This part joins a rotor's motor to the end of a 25 mm round arm tube on a large drone, outdoors, and 16 are needed a year, with no money for moulds. From the point where the motor's vertical axis meets the tube's axis, the tube ends 32 mm inward with a 2 mm plug flange on it, has a vertical 3.2 mm cross hole at 42 mm, and is free as far as a cable tie at 76 mm; three 3 mm leads lie side by side along its top, centred 19 mm above the axis, and drop to the motor's base. The motor has a 40 mm base, a 47 mm bell starting 4.8 mm above its seat, and four M3 threads 4 mm deep on a 25 mm circle, for 10 mm screws with a 34 mm ring, 1.52 mm thick, under their heads; the mount takes 60 N upward in carrying, 28 N of thrust and 0.6 N m of torque.

A sleeve on the tube that widens into a round seat does the job in one piece. With 16 a year and no mould, I print it in PA12 powder, lying flat so that bending runs along the layers.

The 25.2 mm bore grips 40 mm of tube. Lifting at 60 N, 52 mm from the grip's middle, brings 3.1 N m. Ears on both sides of a 2.5 mm slit underneath pinch the sleeve's inner end tight, and the vertical cross bolt stops it turning or pulling off. Its washers are sunk to 14.2 mm from the axis, so that a low head stays under the leads' channel, whose floor is at 17 mm.

The seat is level with the tube's axis, in a 49.5 mm well that clears the turning bell by 1.25 mm all round. Its rim is 3 mm high, except where it climbs to the sleeve. The well's floor is 5 mm thick: with the ring, a 10 mm screw enters 3.5 mm of the 4 mm thread. A 38 mm pocket underneath takes the ring, and a 10 mm hole leaves the clip on the motor's shaft in sight. The motor's lower bearing shuts that hole to air, which reaches the windings over the rim instead, as the bell starts 1.8 mm above it.

CAD program (CadQuery, mm):

```python
"""Motor mount. A slit sleeve that is pinched on the tube and widens to the motor's round seat; the origin is the middle of that seat."""

import math
import cadquery as cq

M3_CLEAR = 3.4
WASHER_D = 9
LEAD_IN = 0.5
ROTOR_R = 685
TUBE_D = 25
TUBE_L = 572
TUBE_START = 81
COLLAR_PLAY = 0.2
COLLAR_SLIT = 2.5
EAR_L = 26
EAR_T = 12
EAR_BOLT = 21
TUBE_END = TUBE_START + TUBE_L
PLUG_FLANGE = 2
MOUNT_L, MOUNT_W, MOUNT_SEAT_D = 72, 35, 55  # length behind the motor's axis, sleeve width, seat
MOUNT_LOW, MOUNT_HIGH, MOUNT_RIM, MOUNT_ROUND = 16, 18, 3, 7
MOUNT_FLARE, MOUNT_FLARE_ANGLE, MOUNT_RAMP = 50, 108, (-28, -10)
MOUNT_WELL_D, MOUNT_CHANNEL_W, MOUNT_CHANNEL_Z = 49.5, 11, 17
MOUNT_FLOOR, MOUNT_POCKET_D, MOUNT_VENT_D = 5, 38, 10  # hollow under the seat
MOUNT_BOLT_X, MOUNT_BOLT_SEAT = -42, 14.2  # cross bolt under the leads, and its washers' seats above and below the axis
MOUNT_EAR_L, MOUNT_SLIT_L = 18, 22  # pinch ears under the sleeve
MAIN_MOTOR_HOLES = ((12.5, 0), (0, 12.5), (-12.5, 0), (0, -12.5))  # 4114: four M3 on 25

seat_r, tube_end = MOUNT_SEAT_D / 2, TUBE_END + PLUG_FLANGE - ROTOR_R
flare_cos = math.cos(math.radians(MOUNT_FLARE_ANGLE))
flare_sin = math.sin(math.radians(MOUNT_FLARE_ANGLE))
seat_start = (seat_r * flare_cos, -seat_r * flare_sin)
seat_end = (seat_r * flare_cos, seat_r * flare_sin)

mount = (
    cq.Workplane("XY", origin=(0, 0, -MOUNT_LOW))
    .moveTo(*seat_start)
    .threePointArc((seat_r, 0), seat_end)
    .spline([(-MOUNT_FLARE, MOUNT_W / 2)], tangents=[(-flare_sin, flare_cos), (-1, 0)], includeCurrent=True)
    .lineTo(-MOUNT_L, MOUNT_W / 2)
    .lineTo(-MOUNT_L, -MOUNT_W / 2)
    .lineTo(-MOUNT_FLARE, -MOUNT_W / 2)
    .spline([seat_start], tangents=[(1, 0), (flare_sin, flare_cos)], includeCurrent=True)
    .close()
    .extrude(MOUNT_LOW + MOUNT_HIGH)
    .faces("|Z")
    .edges("not <X")
    .fillet(MOUNT_ROUND)
)

# the sleeve falls to a low rim round the motor
ramp = (
    cq.Workplane("XZ", origin=(0, MOUNT_SEAT_D, 0))
    .polyline([
        (MOUNT_RAMP[0], MOUNT_HIGH + 1),
        (MOUNT_RAMP[1], MOUNT_RIM),
        (MOUNT_SEAT_D, MOUNT_RIM),
        (MOUNT_SEAT_D, MOUNT_HIGH + 1),
    ])
    .close()
    .extrude(2 * MOUNT_SEAT_D)
    .edges("|Y")
    .edges(cq.selectors.NearestToPointSelector((MOUNT_RAMP[1], 0, MOUNT_RIM)))
    .fillet(2 * MOUNT_ROUND)
)
mount = mount.cut(ramp)
mount = mount.cut(cq.Workplane("XY").circle(MOUNT_WELL_D / 2).extrude(MOUNT_SEAT_D))

tube = cq.Workplane("YZ", origin=(tube_end, 0, 0)).circle((TUBE_D + COLLAR_PLAY) / 2).extrude(-MOUNT_L)
mount = mount.cut(tube).faces("<X").edges(cq.selectors.RadiusNthSelector(-1)).chamfer(LEAD_IN)

# channel for the phase leads
channel = (
    cq.Workplane("XZ")
    .polyline([
        (-MOUNT_L, MOUNT_CHANNEL_Z),
        (tube_end - 3, MOUNT_CHANNEL_Z),
        (tube_end - 3, 0),
        (0, 0),
        (0, MOUNT_SEAT_D),
        (-MOUNT_L, MOUNT_SEAT_D),
    ])
    .close()
    .extrude(MOUNT_CHANNEL_W / 2, both=True)
)
mount = mount.cut(channel)

pocket = cq.Workplane("XY", origin=(0, 0, -MOUNT_FLOOR)).circle(MOUNT_POCKET_D / 2).extrude(-MOUNT_LOW)
mount = (
    mount.cut(pocket)
    .copyWorkplane(cq.Workplane("XY", origin=(0, 0, MOUNT_HIGH)))
    .pushPoints([(0, 0)])
    .hole(MOUNT_VENT_D)
    .pushPoints([*MAIN_MOTOR_HOLES, (MOUNT_BOLT_X, 0)])
    .hole(M3_CLEAR)
)
for side in (1, -1):
    washer = (
        cq.Workplane("XY", origin=(MOUNT_BOLT_X, 0, side * MOUNT_BOLT_SEAT))
        .circle((WASHER_D + LEAD_IN) / 2)
        .extrude(side * MOUNT_HIGH)
    )
    mount = mount.cut(washer)

# ears and slit
ear_corner = cq.Workplane("XY", origin=(-MOUNT_L, 0, -EAR_L))
ears = ear_corner.box(MOUNT_EAR_L, EAR_T, EAR_L - MOUNT_LOW, centered=(False, True, False))
slit = ear_corner.box(MOUNT_SLIT_L, COLLAR_SLIT, EAR_L, centered=(False, True, False))
pinch = (
    cq.Workplane("XZ", origin=(MOUNT_EAR_L / 2 - MOUNT_L, 0, -EAR_BOLT))
    .circle(M3_CLEAR / 2)
    .extrude(EAR_T, both=True)
)
mount = mount.union(ears).cut(slit).cut(pinch)

result = mount
```
